Job: bring liquid from a rear hose port down into a pump chamber. Water, glycol or silicone oil, −20 to 200 °C, up to 15 L/min.

Datum: upper face of the mounting plate, on the pump hole's axis; x right seen from the rear, y forward, z up, mm.
- Port socket, stainless: weld seat 12.8 bore, axis along y at x −32, z 13.7, its bottom at y −94. Users put up to 30 N·m on the fitting. A welded saddle props the line at y −69.
- Mounting plate, 1.5 thick: 14 hole, centred at (−0.4, −0.45).
- Pump plates: 13.3 holes on the datum axis, the upper from z −98.5, the lower ending at z −115.5. The chamber lies below, down to z −129.5.
- Room: a ceiling at z 20.5. An air duct's wall runs from (−19.5, −74.5) to (−10.5, −30), the duct lying to its right.

1,500 a year.

The fitting's torque sets the wall. A 12.7 × 1.5 mm tube in 304 has a polar second moment of 1,685 mm⁴, so 30 N·m gives 30,000 × 6.35/1,685 = 113 MPa in shear, just below yield at about 118. With a 1 mm wall it would be about 150 MPa and the tube would twist.

The 9.7 mm bore passes 15 L/min at 3.4 m/s.

From the socket the tube runs straight through the saddle, turns 39° to pass beside the air duct, crosses to the axis of the pump plates' holes and turns straight down. Both bends have a 19 mm radius, 1.5 diameters. A larger one would push the curve further below the mounting plate, whose hole is already offset because the tube passes it at the end of its bend.

The lower end stands 1 mm proud of the second pump plate, so the liquid is delivered inside the chamber. The tube is CNC-bent, welded in a jig and passivated.

The part in FreeCAD (millimetres):

```python
"""Inlet tube.

The solid's origin is the centre of its port end, at (-32, -94, 13.7) from the brief's datum; the axes are parallel.
The constants below are in the whole bath's coordinates, where that datum is (-9, -84, 420.8).
"""

import math

import FreeCAD as App
import Part
from FreeCAD import Vector

DECK_Z = 418
HEAD_GASKET_SET = 1.3
PLATE_Z = DECK_Z + HEAD_GASKET_SET
PORT_X, PORT_Y, PORT_Z = 41, -199, 434.5
SOCKET_L = 27
SOCKET_SEAT = 6
PIPE_D, PIPE_WALL, PIPE_R = 12.7, 1.5, 19  # bears 30 Nm on a fitting
CASING_Y = -56
CONDUIT_X = 9
CONDUIT_OFF = -28
CONDUIT_Y = CASING_Y + CONDUIT_OFF
CASING_T = 1.5
BAND_H = 14
POST_L = 97
TIER = BAND_H + CASING_T
TIER_Z = [PLATE_Z - POST_L - CASING_T - k * TIER for k in range(4)]  # the casing plates, from the top
INLET_TUBE = ([(-PORT_X, PORT_Y + SOCKET_L - SOCKET_SEAT, PORT_Z),
               (-PORT_X, CONDUIT_Y - 40, PORT_Z),
               (-CONDUIT_X, CONDUIT_Y, PORT_Z),
               (-CONDUIT_X, CONDUIT_Y, TIER_Z[1] - 1)],
              PIPE_R, PIPE_D, PIPE_WALL)


def tube(path, radius, d, wall=None):
    """A bent tube or rod that starts at the origin."""
    points = [Vector(*p) - Vector(*path[0]) for p in path]
    edges = []
    start = points[0]
    for before, corner, after in zip(points, points[1:], points[2:]):
        u = (before - corner).normalize()
        v = (after - corner).normalize()
        half = u.getAngle(v) / 2
        setback = radius / math.tan(half)
        bend_start = corner + u * setback
        bend_mid = corner + (u + v).normalize() * (radius / math.sin(half) - radius)
        bend_end = corner + v * setback
        edges.append(Part.LineSegment(start, bend_start).toShape())
        edges.append(Part.Arc(bend_start, bend_mid, bend_end).toShape())
        start = bend_end
    edges.append(Part.LineSegment(start, points[-1]).toShape())
    centre = Part.Wire(edges)

    def rod(r):
        profile = Part.Wire([Part.makeCircle(r, points[0], points[1] - points[0])])
        return centre.makePipeShell([profile], True, False)

    bent = rod(d / 2)
    if wall:
        bent = bent.cut(rod(d / 2 - wall))
    return bent


result = tube(*INLET_TUBE)
Part.show(result)
```
